Under the elbow of a wafer robot's arm, a vacuum tube leaves the link and turns into a fitting on the elbow's axis; this part encloses both and keeps the arm's inside shut off from the clean room. With the origin on that axis at the link's flat underside and x pointing away from the shoulder, the fitting reaches 11 mm down, screw heads around it fill a radius of 10.1 mm, and the 4 mm tube comes through an 18 × 8 mm slot centred at x −34. The link offers M2.5 threads, 4 mm deep, at (−24.5, ±12.5) and (18, 0), and its end has a radius of 35 mm. A screw of the link's lid sits in the same face at (29.2, 0), in a 6 mm counterbore; it is driven with the cover on, so the counterbore must stay open. There is no load beyond handling, and 200 are needed a year.

Tube and fitting set the inside. A round room of 13 mm radius clears the screw heads by 2.9 mm. A channel 14 mm wide runs from it to x −44, past the end of the link's slot. At 12.5 mm deep, the room leaves 1.5 mm under the fitting.

The cover is milled from 6061-T6 as an oblong, 74 × 46 × 14 mm, with a 1.5 mm floor. Metal is left solid round the screws, and the wide flat rim lies against the link to close the joint. The outline stays inside the link's end, and at x 26 it stops 0.2 mm short of the lid screw's counterbore.

The screw heads are sunk 5.7 mm, so M2.5 × 12 screws enter the link by 12 − 8.3 = 3.7 mm and don't come through its 4 mm floor. A 2 mm radius round the lower edge leaves no sharp corner to catch a wipe.

The model, in OpenSCAD:

```openscad
// Elbow cover. The origin is on the elbow's axis at the cover's lower face; the link's underside is at z = 14.

$fn = 96;
eps = 0.01;

COVER_R = 23;
COVER_L = 25;
COVER_OUT = 3;
COVER_H = 14;
CLEARANCE = 2.9;  // M2.5
COUNTERBORE = 5;
SUNK = 5.7;

module counterbored(places, depth, sunk) {
    for (p = places)
        translate([p[0], p[1], -eps]) {
            cylinder(d = CLEARANCE, h = depth + 2 * eps);
            cylinder(d = COUNTERBORE, h = sunk + eps);
        }
}

COVER_SCREWS = [[-24.5, -12.5], [-24.5, 12.5], [18, 0]];

// The hollow of an elbow cover: round about the fitting, with a channel toward the shoulder for the tube.
module tube_room(length, radius) {
    circle(radius);
    hull()
        for (x = [-length, 0])
            translate([x, 0]) circle(d = 14);
}

COVER_EDGE = 2;
COVER_SKIN = 1.5;

// A disc with its lower edge rounded.
module rounded_disc(r, h, edge) {
    rotate_extrude()
        polygon(concat(
            [[0, 0]],
            [for (a = [-90 : 5 : 0]) [r - edge + edge * cos(a), edge + edge * sin(a)]],
            [[r, h], [0, h]]
        ));
}

difference() {
    hull()
        for (x = [-COVER_L, COVER_OUT])
            translate([x, 0, 0]) rounded_disc(COVER_R, COVER_H, COVER_EDGE);

    translate([0, 0, COVER_SKIN])
        linear_extrude(COVER_H) tube_room(COVER_L + 12, 13);

    counterbored(COVER_SCREWS, COVER_H, SUNK);
}
```
